Eight of these go into each rover, 40 a year: the body that holds one wheel's motor and gears and hangs under a beam. Datum is the axle's axis and the motor's front face, outward positive.

- Motor: 37 mm across and 57.3 mm long, its centre 19 mm above the axle. Its shaft is 26 mm above the axle, in a 12 mm boss. M3 threads on a 31 mm circle. It must be free to shift until its shaft is lined up.
- Gears: 38.4 mm across on the axle, 16.8 mm on the motor shaft, from 9 to 14.5 mm out.
- Inner axle bearing: sealed on both sides, 22 mm across, from 1 to 8 mm.
- A cover with a 40 mm pilot, 1.5 mm deep, closes the gears at 16.5 mm.
- A cap closes the motor's end at -58 mm, held by one M3 screw 43 mm above the axle.
- Beam: 25 mm wide, its flat underside 48.5 mm above the axle and its outer side at -37.5 mm.
- The wheel's dish turns around it: 82 mm inside at 24.3 mm, widening to 101 mm at -20 mm.

A side push of 80 N acts 80 mm below the axle. Keep grease in.

Motor, gears and mounting meet in one body, so their positions come from one block of 6061-T6, milled and black anodised.

The outer end is a case 16.5 mm thick, rounded about the motor and about a point 4 mm below the axle. Its farthest point is 39.5 mm from the axle, which clears the turning dish by about 3 mm. The bearing seat and the 40 mm gear room are cut in one set-up, so the cover's pilot centres on the axle.

Behind the case, a 37.5 mm bore with a 1.75 mm wall leaves 0.25 mm all round the motor. Its boss has 0.2 mm all round to shift in a 12.4 mm hole.

The rear is squared up to meet the beam. A 1.5 mm high lip rests on the beam's side and squares the axle to it. Two M4 threads, 30 mm apart and 8 mm deep, take the pull. The side push gives 80 × 128.5 = 10.3 N·m; over the 8 mm to the housing's edge that is 640 N a screw.

CAD program (build123d, mm):

```python
"""Motor housing."""

import math
from build123d import *

WHEEL_DROP = 66
DRIVE_Y = 50  # middle plane of the bogie to the motor's front face
PITCH = {3: 0.5, 4: 0.7, 5: 0.8}
CLEARANCE = {3: 3.4, 4: 4.5}
WHEEL_BEARING = (8, 22, 7, 12.5)  # 608: bore, outside, width, inner ring
ROCKER_BEARING = (12, 24, 6, 15.8)  # 6901
PINION_BEARING = (6, 13, 5, 8.2)  # 686
BEARING_PRESS = 0.01
BEARINGS = (WHEEL_BEARING, ROCKER_BEARING, PINION_BEARING)
WHEEL_SEAT, ROCKER_SEAT, PINION_SEAT = (size[1] - BEARING_PRESS for size in BEARINGS)
LEAD_IN = 0.4
TUBE_H = 35
BOGIE_W = 25
MOTOR_OFFSET = 7
MOTOR_RING = 31
MODULE = 0.8
PINION_TEETH = 19
GEAR_TEETH = 46
PINION_Y = MODULE * (PINION_TEETH + GEAR_TEETH) / 2
MOTOR_Y = PINION_Y - MOTOR_OFFSET
CASE_R, CASE_LOW_R, CASE_LOW = 20.5, 22.5, -4  # the gear case is round about the motor's middle and about CASE_LOW
CASE_FLOOR, CASE_TOP = 8, 16.5
GEAR_ROOM_D, PINION_ROOM_D, RELIEF_D = 40, 19, 17
HOUSING_BACK, HOUSING_BORE, BOSS_HOLE = -58, 37.5, 12.4  # the motor floats in both until its screws are tight
HEAD_TOP = WHEEL_DROP - TUBE_H / 2
LIP_Z, LIP_T, LIP_H = BOGIE_W / 2 - DRIVE_Y, 2, 1.5  # squares the axle to the bogie beam
MOUNT_X, MOUNT_THREAD = 15, 8
MOTOR_HOLES = [(MOTOR_RING / 2 * math.cos(math.radians(a)), MOTOR_Y + MOTOR_RING / 2 * math.sin(math.radians(a))) for a in range(30, 360, 60)]
MOTOR_SCREWS = [(x, y) for x, y in MOTOR_HOLES if abs(x) > 1 and y > MOTOR_Y]  # through cover and case, 2.5 mm into the gearbox, which allows 3
COVER_SCREWS, M3_THREAD = [(17, MOTOR_Y), (-17, MOTOR_Y), (0, -(GEAR_ROOM_D / 2 + CASE_LOW_R - CASE_LOW) / 2)], 6
INNER_BEARING_Z = CASE_FLOOR - WHEEL_BEARING[2]
CAP_SCREW_Y = 43
DOWN = (Align.CENTER, Align.CENTER, Align.MAX)


def blind_hole(d, depth):
    Cylinder(d / 2, depth, align=DOWN, mode=Mode.SUBTRACT)


def drill_depth(d, thread):
    return thread + 3 * PITCH[d]


def tapped_hole(d, thread):
    blind_hole(d, thread)
    blind_hole(d - PITCH[d], drill_depth(d, thread))


def rims(part, d, z):
    """The circular edges of diameter d at height z."""
    return part.edges().filter_by(GeomType.CIRCLE).filter_by(lambda e: abs(2 * e.radius - d) < 0.005 and abs(e.arc_center.Z - z) < 0.005)


def case_outline():
    return Pos(0, CASE_LOW) * belt_outline(CASE_LOW_R, CASE_R, MOTOR_Y - CASE_LOW)


def head_outline(top):
    """Round below the motor, square above it."""
    with BuildSketch() as outline:
        with BuildLine():
            CenterArc((0, MOTOR_Y), CASE_R, 180, 180)
            Polyline((CASE_R, MOTOR_Y), (CASE_R, top), (-CASE_R, top), (-CASE_R, MOTOR_Y))
        make_face()
    return outline.sketch


def belt_outline(r0, r1, distance):
    """Two circles, at the origin and above it, with their tangents."""
    lean = math.asin((r0 - r1) / distance)
    a, b = (r0 * math.cos(lean), r0 * math.sin(lean)), (r1 * math.cos(lean), distance + r1 * math.sin(lean))
    with BuildSketch() as outline:
        with BuildLine():
            ThreePointArc((-a[0], a[1]), (0, -r0), a)
            Line(a, b)
            ThreePointArc(b, (0, distance + r1), (-b[0], b[1]))
            Line((-b[0], b[1]), (-a[0], a[1]))
        make_face()
    return outline.sketch


with BuildPart() as housing:
    extrude(case_outline(), amount=CASE_TOP)
    with Locations((0, MOTOR_Y)):
        Cylinder(CASE_R, -HOUSING_BACK, align=DOWN)
    extrude(Pos(Z=HOUSING_BACK) * head_outline(HEAD_TOP), amount=LIP_Z - HOUSING_BACK, dir=(0, 0, 1))
    extrude(Pos(Z=LIP_Z) * head_outline(HEAD_TOP + LIP_H), amount=LIP_T, dir=(0, 0, 1))
    with Locations((0, MOTOR_Y)):
        blind_hole(HOUSING_BORE, -HOUSING_BACK)
    with Locations((0, 0, CASE_TOP)):
        blind_hole(GEAR_ROOM_D, CASE_TOP - CASE_FLOOR)
        blind_hole(WHEEL_SEAT, CASE_TOP - INNER_BEARING_Z)
        blind_hole(RELIEF_D, CASE_TOP + 1)
    chamfer(rims(housing, WHEEL_SEAT, CASE_FLOOR) + rims(housing, GEAR_ROOM_D, CASE_TOP) + rims(housing, HOUSING_BORE, HOUSING_BACK), LEAD_IN)
    with Locations((0, 0, CASE_TOP)):
        with Locations((0, PINION_Y)):
            blind_hole(PINION_ROOM_D, CASE_TOP - CASE_FLOOR)
            blind_hole(BOSS_HOLE, CASE_TOP)
        with Locations(*MOTOR_SCREWS):
            blind_hole(CLEARANCE[3], CASE_TOP)
        with Locations(*COVER_SCREWS):
            tapped_hole(3, M3_THREAD)
    with Locations(*[Plane((side * MOUNT_X, HEAD_TOP, -DRIVE_Y), z_dir=(0, 1, 0)) for side in (-1, 1)]):
        tapped_hole(4, MOUNT_THREAD)
    with Locations(Plane((0, CAP_SCREW_Y, HOUSING_BACK), z_dir=(0, 0, -1))):
        tapped_hole(3, M3_THREAD)

result = housing.part
```
